A narrow cabinet needs one upright carrier for all its switchgear, set on the deck before the cabinet goes over it. It stands lengthwise on the cabinet's centre line, used from both sides, with about 15 kg on it.

Datum: partition's rear face, deck, centre line; left and right as seen from the front. The deck has M6 threads 24 mm to the right, at 93, 298 and 503 mm back. The partition has M5 threads 24 mm to the right, 105 and 640 mm up. A column's foot plate sticks out 33 mm behind the partition, 20 mm high. The cabinet's back is at 633 mm, its roof at 940; from 388 mm back the roof slopes down to 710 at the back.

Right side: two rails 555 and 345 mm up and two wire ducts 450 and 250 mm up, each with M5 screws 98 and 498 mm back.

Left side, M5 screws (centre back/up; spacing): controller 253/505, 300 × 170; supply 223/145, 236 × 124; resistor 468/125, 36 × 176.

Units on the left hide the rear of some of the right side's screws. 250 a year.

Both faces are used, so the carrier is a single sheet on the centre line: 3 mm galvanised steel, laser-cut and folded. The zinc saves a coating.

It measures 531 × 665 mm, which holds every unit and stays about 100 mm short of the cabinet's back. Two 36 mm flanges turn to the right. The lower one stands on the deck with three M6 holes, the front one meets the partition with two M5 holes, and together they keep the sheet from swaying.

The lower front corner is cut off at 62 × 62 mm. At the foot plate's edge, 33 mm back, the cut is 29 mm up and clears its 20 mm.

Rails and ducts screw into clinch nuts, since units on the left cover the rear of some of these screws. The left units have threads of their own, so plain 5.5 mm holes do there.

The part in build123d (millimetres):

```python
"""Mounting plate, laid flat on its left face: x runs back from the partition's rear face, y up from the deck,
and z to the right, from 1.5 mm left of the centre line. The constants count from the base's front and the floor,
where the partition's rear face is at 917 and the deck at 135."""

from build123d import *

BASE_H = 135
SHEET, BEND_R = 2, 2
CAB_SEAM = 917
BOARD_PLATE_T, BOARD_PLATE_END, BOARD_PLATE_TOP, BOARD_PLATE_FLANGE = 3, 1448, 800, 36  # mounting plate
PLATE_FEET_Y, PLATE_EARS_Z, PLATE_SCREW_X = (1010, 1215, 1420), (240, 775), 24
RAIL_Y = 1215
RAILS_Z = (690, 480)
DUCTS_Z = (585, 385)
RAIL_SCREWS = 400
PLATE_UNITS = {
    "Arm controller": (-1, (1170, 640), (340, 210, 110), (300, 170)),
    "48 V supply": (-1, (1140, 280), (278, 178, 64), (236, 124)),
    "Brake resistor": (-1, (1385, 260), (60, 200, 32), (36, 176)),
}
CLEAR = {3: 3.4, 4: 4.5, 5: 5.5, 6: 6.6, 8: 9, 10: 11, 12: 13.5}
CLINCH_HOLE = 6.4  # M5 self-clinching nut
DOWN = (Align.CENTER, Align.CENTER, Align.MAX)
SIDES = (1, -1)


def outline(*corners, plane=Plane.XY):
    """A polygon; a third number rounds that corner, or chamfers it if it is negative."""
    area = sum(a[0] * b[1] - b[0] * a[1] for a, b in zip(corners, corners[1:] + corners[:1]))
    with BuildSketch(plane) as sketch:
        Polygon(*[c[:2] for c in corners][::1 if area > 0 else -1], align=None)
        for x, y, size in (c for c in corners if len(c) > 2):
            corner = sketch.vertices().sort_by_distance((x, y, 0))[0]
            fillet(corner, size) if size > 0 else chamfer(corner, -size)
    return sketch.sketch


def inset(points, by, closed=True):
    """The corners of a line whose legs are moved to their left, each by its own distance."""
    legs = list(zip(points, points[1:] + points[:1] if closed else points[1:]))
    lines = []
    for (a, b), distance in zip(legs, by):
        along = (Vector(b) - Vector(a)).normalized()
        left = Vector(-along.Y, along.X) * distance
        lines.append((Vector(a) + left, Vector(b) + left, along))
    pairs = zip(lines[-1:] + lines[:-1], lines) if closed else zip(lines, lines[1:])
    corners = [p + u * ((q - p).cross(v).Z / u.cross(v).Z) for (p, _, u), (q, _, v) in pairs]
    return [(c.X, c.Y) for c in (corners if closed else [lines[0][0], *corners, lines[-1][1]])]


def bent(points, t, r, plane=Plane.XY):
    """The section of a strip whose outer face follows the points and turns left at each bend."""
    inner = inset(points, [t] * len(points), closed=False)
    return outline(points[0], *[(*p, r + t) for p in points[1:-1]], points[-1], inner[-1], *[(*p, r) for p in inner[-2:0:-1]], inner[0], plane=plane)


def pan(corners, depths, t=SHEET, r=BEND_R, relief=0):
    """Adds a sheet on z = 0 with a flange folded up along each edge that has a depth; the corners run anticlockwise."""
    floor = inset(corners, [r + t if depth else 0 for depth in depths])
    extrude(outline(*floor), t)
    for a, b, depth in zip(floor, floor[1:] + floor[:1], depths):
        if depth:
            edge = Vector(b) - Vector(a)
            across = Plane(origin=b, x_dir=(edge.Y, -edge.X, 0), z_dir=-edge).offset(relief)
            extrude(bent([(-t, 0), (r + t, 0), (r + t, depth)], t, r, across), edge.length - 2 * relief)


def grid_of(pitches, x=0, y=0, z=0, counts=(2, 2), facing=Pos()):
    (dx, dy), (nx, ny) = pitches, counts
    return [Pos(x + (i - (nx - 1) / 2) * dx, y + (k - (ny - 1) / 2) * dy, z) * facing for i in range(nx) for k in range(ny)]


def facing_to(origin, out, x_dir):
    """A place on a face, with z pointing out of it."""
    return Location(Plane(origin=origin, x_dir=x_dir, z_dir=out))


def drill(places, d, depth):
    with Locations(*places):
        Cylinder(d / 2, depth, align=DOWN, mode=Mode.SUBTRACT)


def plate_feet(z):
    return [Pos(PLATE_SCREW_X, y, z) for y in PLATE_FEET_Y]


def pierce(piece, places, d, t=SHEET):
    """Holes through a sheet piece that stands at the place given, at places in the product."""
    drill([piece.inverse() * at for at in places], d, t)


PLATE_AT = facing_to((-BOARD_PLATE_T / 2, CAB_SEAM, BASE_H), (1, 0, 0), (0, 1, 0))
PLATE_EARS = [facing_to((PLATE_SCREW_X, CAB_SEAM + BOARD_PLATE_T, z), (0, 1, 0), (1, 0, 0)) for z in PLATE_EARS_Z]


def on_plate(side, y, z):
    return facing_to((side * BOARD_PLATE_T / 2, y, z), (side, 0, 0), (0, side, 0))


def rail_screws(z):
    return [on_plate(1, RAIL_Y + k * RAIL_SCREWS / 2, z) for k in SIDES]


def unit_screws(name):
    side, middle, _, spacing = PLATE_UNITS[name]
    return [on_plate(side, *middle) * at for at in grid_of(spacing)]


length, height, corner = BOARD_PLATE_END - CAB_SEAM, BOARD_PLATE_TOP - BASE_H, 62
with BuildPart() as p:
    pan([(corner, 0), (length, 0), (length, height), (0, height), (0, corner)], [BOARD_PLATE_FLANGE, 0, 0, BOARD_PLATE_FLANGE, 0], BOARD_PLATE_T, BOARD_PLATE_T)
    pierce(PLATE_AT, plate_feet(BASE_H + BOARD_PLATE_T), CLEAR[6], BOARD_PLATE_T)
    pierce(PLATE_AT, PLATE_EARS + [at for name in PLATE_UNITS for at in unit_screws(name)], CLEAR[5], BOARD_PLATE_T)
    pierce(PLATE_AT, [at for z in RAILS_Z + DUCTS_Z for at in rail_screws(z)], CLINCH_HOLE, BOARD_PLATE_T)

result = p.part
```
